The landing frame of a spraying drone hangs from the body at four places. Each place uses two of this part, identical, facing each other across an upright plane through a level tube's axis.

- Tube: 28.575 mm in diameter. An M5 bolt crosses it, square to the joint plane.
- Body: a flat lug parallel to the joint plane, 4.5 mm to one side of it, 40 mm wide, starting 24 mm above the tube's axis. Two M6 threads in it, 32 mm above the axis and 12 mm to each side.
- The body's underside is 45 mm above the axis.
- The spray tank lies under the joint, its top 20 mm below the axis.
- The tube bends 131.8 mm from the aircraft's middle; this joint is centred at 118 mm.
- Load on each pair: 950 N upward on a hard landing, with up to 110 N m of twist about the tube's axis, less what the landing frame's side rails take; 150 N downward in flight with a full tank.
- Crop chemicals, mud, sun.
- Yearly need: 24,000.

With 24,000 identical pieces a year, one injection mould pays for itself, and glass-filled nylon gives the stiffness for a screwed clamp.

Each half is half a sleeve with a plate standing up from it. The sleeve is 26 mm long, so it ends at 131 mm, just before the tube's bend. Its wall is 3.7 mm, which leaves 2 mm between sleeve and tank. A flat 11 mm seat on its back takes the M5 bolt's head or nut, and the bolt both closes the sleeve and pins the tube.

The plate is 4.5 mm thick, which fills the space between joint plane and lug. The two plates lie back to back, and the M6 screws pass through both at 6.6 mm holes. The upward load gives only about 4 MPa across these holes. Twist is the weak spot: just above the sleeve, 110 N m / (41 × 9² / 6 mm³) = 200 MPa even if both plates bend as one, beyond this nylon. The side rails must take most of it; to be tested. The plate is 52 mm across at its widest, and its top stays 2 mm under the body.

Everything draws square to the joint plane, without slides.

The model, in FreeCAD:

```python
"""Hanger half. Drawn flat: the tube runs along x, the plate stands up along y, z leads away from the joint."""

import math
import FreeCAD as App
import Part
from FreeCAD import Vector

DRAFT = 1  # degrees, the usual one on moulded and cast faces
CLEAR = {2.5: 2.9, 3: 3.4, 4: 4.5, 5: 5.5, 6: 6.6, 8: 9}  # clearance holes
HANGER_PLATE = 4.5
HANGER_SCREWS, HANGER_SCREW_Z = (-12, 12), 32  # from the tube's axis
LEG_D = 28.575
SLEEVE_R = 18
BOLT_SEAT = 18.5


def outline(points, z=0):
    """A flat wire through corners (x, y) or (x, y, radius)."""
    corners, turns = [Vector(p[0], p[1], z) for p in points], []
    for k, p in enumerate(points):
        here = corners[k]
        radius = p[2] if len(p) > 2 else 0
        if not radius:
            turns.append((here,))
            continue
        back = (corners[k - 1] - here).normalize()
        on = (corners[(k + 1) % len(points)] - here).normalize()
        half = back.getAngle(on) / 2
        reach = radius / math.tan(half)
        middle = here + (back + on).normalize() * (radius / math.sin(half) - radius)
        turns.append((here + back * reach, middle, here + on * reach))
    edges = []
    for turn, following in zip(turns, turns[1:] + turns[:1]):
        if len(turn) > 1:
            edges.append(Part.Arc(*turn).toShape())
        if (following[0] - turn[-1]).Length > 1e-5:
            edges.append(Part.LineSegment(turn[-1], following[0]).toShape())
    return Part.Wire(edges)


def inset(points, by):
    """The same corners with every side moved inward."""
    corners = [Vector(p[0], p[1], 0) for p in points]
    turn = math.copysign(1, sum(a.cross(b).z for a, b in zip(corners, corners[1:] + corners[:1])))
    moved = []
    for k, p in enumerate(points):
        a = (corners[k] - corners[k - 1]).normalize()
        b = (corners[(k + 1) % len(points)] - corners[k]).normalize()
        to = corners[k] + Vector(-a.y - b.y, a.x + b.x, 0) * (turn * by / (1 + a.dot(b)))
        radius = max(p[2] - math.copysign(1, a.cross(b).z * turn) * by, 0.4) if len(p) > 2 and p[2] else 0
        moved.append((to.x, to.y, radius))
    return moved


def drafted(points, start, end, draft=DRAFT):
    """Two sections for a loft that has its full size at start and tapers toward end (it widens if draft is negative)."""
    return [outline(points, start), outline(inset(points, abs(end - start) * math.tan(math.radians(draft))), end)]


def symmetric(*half):
    """The corners of an outline's right half, and their mirror images."""
    return [*half, *((-p[0], *p[1:]) for p in reversed(half) if p[0])]


def rod(at, d, length, draft):
    """A round boss or pin upward from a point, tapering by its draft."""
    return Part.makeCone(d / 2, d / 2 - length * math.tan(math.radians(draft)), length, Vector(*at))


# Upper half of the sleeve, its ends drafted
profile = Part.Face(Part.makePolygon([
    Vector(-13, 0, 0), Vector(-12.4, SLEEVE_R, 0), Vector(12.4, SLEEVE_R, 0), Vector(13, 0, 0), Vector(-13, 0, 0)]))
sleeve = profile.revolve(Vector(0, 0, 0), Vector(1, 0, 0), 180)

# Flat seat and hole for the through bolt
seat = rod((0, 0, BOLT_SEAT - 6), 12, 6, 5)
hole = rod((0, 0, 0), CLEAR[5] - 0.2, BOLT_SEAT, -0.6)

plate = Part.makeLoft(
    drafted(symmetric((12, 12), (26, 21, 2), (26, 25, 1), (22, 27), (20, HANGER_SCREW_Z + 11, 4)), 0, HANGER_PLATE, 2),
    True, True)

leg = Part.makeCylinder(LEG_D / 2, 60, Vector(-30, 0, 0), Vector(1, 0, 0))
screws = [rod((x, HANGER_SCREW_Z, 0), CLEAR[6], HANGER_PLATE, -DRAFT) for x in HANGER_SCREWS]

hanger = sleeve.fuse(seat).fuse(plate).removeSplitter()
for tool in [leg, hole, *screws]:
    hanger = hanger.cut(tool)

result = hanger.removeSplitter()
Part.show(result)
```
